- Job: takes the rope that lowers a 24.5 kg cleaning robot into a tank, and the pulling grip of its cable.
- Datum: the outer face of the robot's flat rear wall, of 2 mm stainless steel, on the middle plane. Heights are above the floor.
- Rope point: 28 mm behind the wall, 152 mm high. A 10 mm rope and a 5 mm cord pass through together.
- Above: a rim and lid stick out 12 mm from the wall, from 152 mm up to 160 mm. A lid screw on the middle plane ends at 152 mm.
- Beside: a cable plug, 28 mm across, 30 mm to the left and 90 mm high.
- Load: 240 N hanging, 720 N with a snatch, straight back or upward.
- Wet, with mud and detergent. 150 a year.

Rope and cord need 15 mm together, so the hole is 16 mm. The eye is laser-cut from 6 mm 304 and welded to the wall; a flat plate needs no bend.

It leaves the wall 5 mm below the rim, passes under the lid's edge and only then rises round the hole. Its lower edge slopes down to the wall, which gives a foot 43 mm long.

- Pull straight back: the neck between hole and wall is 31 x 6 mm, centred 20 mm below the rope. 720 x 20 / 961 mm³ + 720 / 186 mm² = 19 MPa.
- Pull upward: 720 N x 28 mm on a 6 x 43 mm foot is 11 MPa.

The plate is far from its limit; the thin wall behind it is what a proof load must check. Tumbling takes the sharpness off the cut edges, which would otherwise chafe the rope.

The part in OpenSCAD (millimetres):

```openscad
// Tow eye. Takes the rope that lowers the robot, and the tether's pulling grip; drawn lying flat about its hole:
// x runs forward to the wall's outer face at x = 28, y runs up the robot, and z through the plate's thickness

$fn = 96;

HULL_REAR = -161;
TOW_EYE = [-189, 152];
LUG_T = 6;
eps = 0.01;

function unit(v) = v / norm(v);

// The points of a corner at here, between its neighbours, rounded by r.
function corner(before, here, after, r) =
    let (
        back = unit(before - here),
        on = unit(after - here),
        half = acos(back * on) / 2,
        centre = here + unit(back + on) * r / sin(half),
        spoke = here + back * r / tan(half) - centre,
        start = atan2(spoke.y, spoke.x),
        sweep = (cross(back, on) < 0 ? 1 : -1) * (180 - 2 * half),
        steps = ceil($fn * abs(sweep) / 360)
    )
    r == 0 ? [here]
           : [for (i = [0 : steps]) centre + r * [cos(start + sweep * i / steps), sin(start + sweep * i / steps)]];

// A face through corners [a, b, r]; r rounds the corner, 0 leaves it sharp.
module outline(points) {
    n = len(points);
    flat = [for (p = points) [p.x, p.y]];
    polygon([
        for (k = [0 : n - 1])
            each corner(flat[(k + n - 1) % n], flat[k], flat[(k + 1) % n], points[k][2])
    ]);
}

wall = HULL_REAR - TOW_EYE[0];
r = 15;

difference() {
    linear_extrude(LUG_T)
        outline([
            [wall, -5, 0],
            [r, -5, 3],
            [r, r, 14],
            [-r, r, 14],
            [-r, -7, 14],
            [wall, -48, 0]
        ]);
    translate([0, 0, -eps])
        cylinder(d = 16, h = LUG_T + 2 * eps);
}
```
